- One of two arms on which a floor-following sweeping deck swings.
- Datum: the hinge pin's axis. y ahead, z up.
- Pin: 10 mm, held in a steel channel 28 mm wide inside.
- The arm turns on two bought flanged plain bushes: 12 mm outside, 11 mm long under a flange 1 mm thick.
- Deck: an upright wall of 1.5 mm steel at y = 68 mm, flat from z = -62 to -19 mm. The joint is permanent.
- Both arms share one hinge line, so their bores must align.
- Motion: 3 degrees down, 13 up.
- Load: 180 N along y, when the deck strikes a sill and the wheels push at peak torque.
- Dust, no lubrication.
- 3,000 a year.

Strength hardly matters: 180 N acting 39 mm off the wall joint's middle gives 7 Nm, or under 3 MPa in a 25 mm square bar. The hinge sets the size instead. A width of 25 mm with two 1 mm flanges makes 27 mm, and leaves 1 mm of play in the channel. The 12 mm bore keeps 6.5 mm of steel above and below it, and is long enough for both bushes.

Mild steel bar is sawn square at the hinge and mitred at 30 degrees at the deck. The arm then slopes down at 30 degrees, and its end lies flat on the wall from about z = -54 to -25 mm, inside the flat zone. The slanted cut also lengthens the weld to 29 mm on each upright side.

Welding would pull two finished bores out of line. They are therefore reamed together afterwards.

The model, in build123d:

```python
"""Deck arm. Square bar along y from the pivot, mitred to meet the deck's wall.

It is drawn level: in place it is turned about the pin, so that it slopes down ahead at 30 degrees.
"""

import math
from build123d import *

AXLE_Y = -135
ARM_WIDE = 25
BUSH_D = 12
ROLLER_Y = AXLE_Y + 160
DECK_PIVOT_Y = ROLLER_Y - 120
DECK_ARM_SLOPE = 30
DECK_Y = (-27, 160)
ON_FLOOR = (Align.CENTER, Align.CENTER, Align.MIN)
CUT = Mode.SUBTRACT
FAR = 1000


def cos(degrees):
    return math.cos(math.radians(degrees))


def tan(degrees):
    return math.tan(math.radians(degrees))


def aim(at, way, across=None):
    """A place whose z axis points along way."""
    return Plane(origin=at, z_dir=way, x_dir=across).location


def bore(at, way, d, depth, mode=CUT):
    """A hole from a point along a direction."""
    with Locations(aim(at, way)):
        Cylinder(d / 2, depth, align=ON_FLOOR, mode=mode)


def outline(points, r=0):
    """A polygon; a point's third number, or else r, rounds its corner."""
    with BuildSketch() as sketch:
        Polygon(*[p[:2] for p in points], align=None)
        for p in points:
            if radius := p[2] if len(p) > 2 else r:
                fillet(sketch.vertices().sort_by_distance((*p[:2], 0))[0], radius)
    return sketch.sketch


def prism(sketch, z0, z1, mode=Mode.ADD, taper=0, on=Plane.XY):
    """Extrudes a sketch from z0 to z1 of a plane; with a taper it narrows on the way."""
    extrude(on.offset(z0) * sketch, amount=z1 - z0, dir=on.z_dir, taper=taper, mode=mode)


def across(points, d, mode=CUT, x=(-FAR, FAR)):
    """Cylinders along x through points (y, z)."""
    for y, z in points:
        bore((x[0], y, z), (1, 0, 0), d, x[1] - x[0], mode)


DECK_ARM_LONG = (DECK_Y[0] - DECK_PIVOT_Y) / cos(DECK_ARM_SLOPE)

half = ARM_WIDE / 2
lean = half * tan(DECK_ARM_SLOPE)
with BuildPart() as arm:
    prism(outline([(-half, -half), (DECK_ARM_LONG + lean, -half), (DECK_ARM_LONG - lean, half), (-half, half)]), -half, half, on=Plane.YZ)
    across([(0, 0)], BUSH_D)

result = arm.part
```
